A robot's power electronics must slide out of the front of its base for service. Design the tray that carries them. Datum: base centre, on the tray's underside; y to the front, z up, in mm.

- It slides on two flat lips with inner edges at x ±195. Foot blocks start at x ±213.
- Front wall: outer face at y 250, opening 416 wide with its top at z 42. M4 nuts at x ±222, z 20 and 36. Rear wall at y −248.
- Four drives, 79 × 118, at x ±68 and ±155, y −45; M4 at ±50 in y.
- Supply 215 × 115 at (−25, 165), M4 on 150 × 50. Supply 97 × 129 at (150, 170), two M3 at (135.5, 183.5) and (168.5, 183.5).
- Two contactors at (−166, 120) and (−166, 195), M4 on 40 in x.
- Units weigh 2.5 kg and need cooling air and an earth point.
- 30 a year.

The tray spans 390 mm between the lips. In 1.9 mm steel it weighs about 3.4 kg, and with 2.5 kg of units it sags about 0.75 mm, so it needs no ribs.

It is cut by laser and has two bends. The floor is 414 mm wide, which leaves 12 mm on each lip and 6 mm to the foot blocks. An 18 mm lip stiffens the rear edge. The front rises 45 mm and widens to 466 mm, so it covers the opening and takes the four screws from outside.

All units are screwed from below through plain holes, so the floor needs no threads. Two rows of ten slots, 50 × 5 mm, let air in ahead of the drives and behind them. I leave the galvanised surface unpainted: it resists rust in a dry room and gives the M4 earth stud bare metal.

The part in FreeCAD (millimetres):

```python
"""Bottom panel. A drawer: it comes out at the front while the robot stands, and its front is screwed over the opening."""

import FreeCAD as App
import Part
from FreeCAD import Vector

BASE = 500
BASE_HEIGHT = 95
TABLE_Z = 135
BASE_Z = TABLE_Z - BASE_HEIGHT
SHEET = 1.9
BEND_R = 2
PANEL_WIDTH, PANEL_REAR, PANEL_LIP = 414, -245, 18  # it is a drawer, and carries the power electronics
PANEL_FRONT = (466, 45)
PANEL_EARS_FROM = 10
PANEL_Z = BASE_Z + SHEET
PANEL_SCREWS = [(x, z) for x in (-222, 222) for z in (62, 78)]
PANEL_VENTS = [(x, -150) for x in range(80, 190, 12)] + [(x, 75) for x in range(80, 190, 12)]
VENT = (50, 5)
PANEL_EARTH_AT = (150, -215)
DRIVES_AT = [(x, -45) for x in (-155, -68, 68, 155)]
DRIVE_HOLES = [(0, -50), (0, 50)]
SUPPLY_48_AT = (-25, 165)
SUPPLY_48_HOLES = [(x, y) for x in (-75, 75) for y in (-25, 25)]
SUPPLY_24_AT = (150, 170)
SUPPLY_24_HOLES = [(-14.5, 13.5), (18.5, 13.5)]
CONTACTORS_AT = [(-166, 195), (-166, 120)]
CONTACTOR_HOLES = [(-20, 0), (20, 0)]
UNIT_SCREWS = [(x + u, y + v) for places, holes in ((DRIVES_AT, DRIVE_HOLES), ([SUPPLY_48_AT], SUPPLY_48_HOLES), (CONTACTORS_AT, CONTACTOR_HOLES))
               for x, y in places for u, v in holes]
SUPPLY_SCREWS = [(SUPPLY_24_AT[0] + u, SUPPLY_24_AT[1] + v) for u, v in SUPPLY_24_HOLES]
CLEAR = {3: 3.4, 4: 4.5, 5: 5.5, 8: 9, 12: 13}


def floor_hole(x, y, d):
    """A cutter for a round hole through the floor."""
    return Part.makeCylinder(d / 2, SHEET + 2, Vector(x, y, -1))


def floor_slot(x, y, length, width):
    """A cutter for a slot along y through the floor."""
    r, h = width / 2, (length - width) / 2
    a, b = Vector(x + r, y - h, -1), Vector(x + r, y + h, -1)
    c, d = Vector(x - r, y + h, -1), Vector(x - r, y - h, -1)
    wire = Part.Wire([
        Part.LineSegment(a, b).toShape(),
        Part.Arc(b, Vector(x, y + h + r, -1), c).toShape(),
        Part.LineSegment(c, d).toShape(),
        Part.Arc(d, Vector(x, y - h - r, -1), a).toShape(),
    ])
    return Part.Face(wire).extrude(Vector(0, 0, SHEET + 2))


def bends(shape, z):
    """The edges across the whole panel at that height."""
    return [e for e in shape.Edges
            if abs(e.Length - PANEL_WIDTH) < 1e-4 and e.BoundBox.XLength > PANEL_WIDTH - 0.01 and abs(e.CenterOfMass.z - z) < 1e-4]


rear, front = PANEL_REAR, BASE / 2 + SHEET
section = [(rear, PANEL_LIP), (rear, 0), (front, 0), (front, PANEL_FRONT[1]),
           (front - SHEET, PANEL_FRONT[1]), (front - SHEET, SHEET), (rear + SHEET, SHEET), (rear + SHEET, PANEL_LIP)]
points = [Vector(-PANEL_WIDTH / 2, y, z) for y, z in section]
panel = Part.Face(Part.makePolygon(points + points[:1])).extrude(Vector(PANEL_WIDTH, 0, 0))
panel = panel.makeFillet(BEND_R, bends(panel, SHEET))
panel = panel.makeFillet(BEND_R + SHEET, bends(panel, 0))

ears = Part.makeBox(PANEL_FRONT[0], SHEET, PANEL_FRONT[1] - PANEL_EARS_FROM, Vector(-PANEL_FRONT[0] / 2, BASE / 2, PANEL_EARS_FROM))
ears = ears.makeFillet(3, [e for e in ears.Edges if abs(e.Length - SHEET) < 1e-4])
panel = panel.fuse(ears).removeSplitter()

holes = [Part.makeCylinder(CLEAR[4] / 2, SHEET + 2, Vector(x, BASE / 2 - 1, z - PANEL_Z), Vector(0, 1, 0)) for x, z in PANEL_SCREWS]
holes += [floor_hole(x, y, CLEAR[4]) for x, y in UNIT_SCREWS]
holes += [floor_hole(x, y, CLEAR[3]) for x, y in SUPPLY_SCREWS]
holes.append(floor_hole(*PANEL_EARTH_AT, 4))
holes += [floor_slot(x, y, *VENT) for x, y in PANEL_VENTS]

result = panel.cut(holes)
Part.show(result)
```
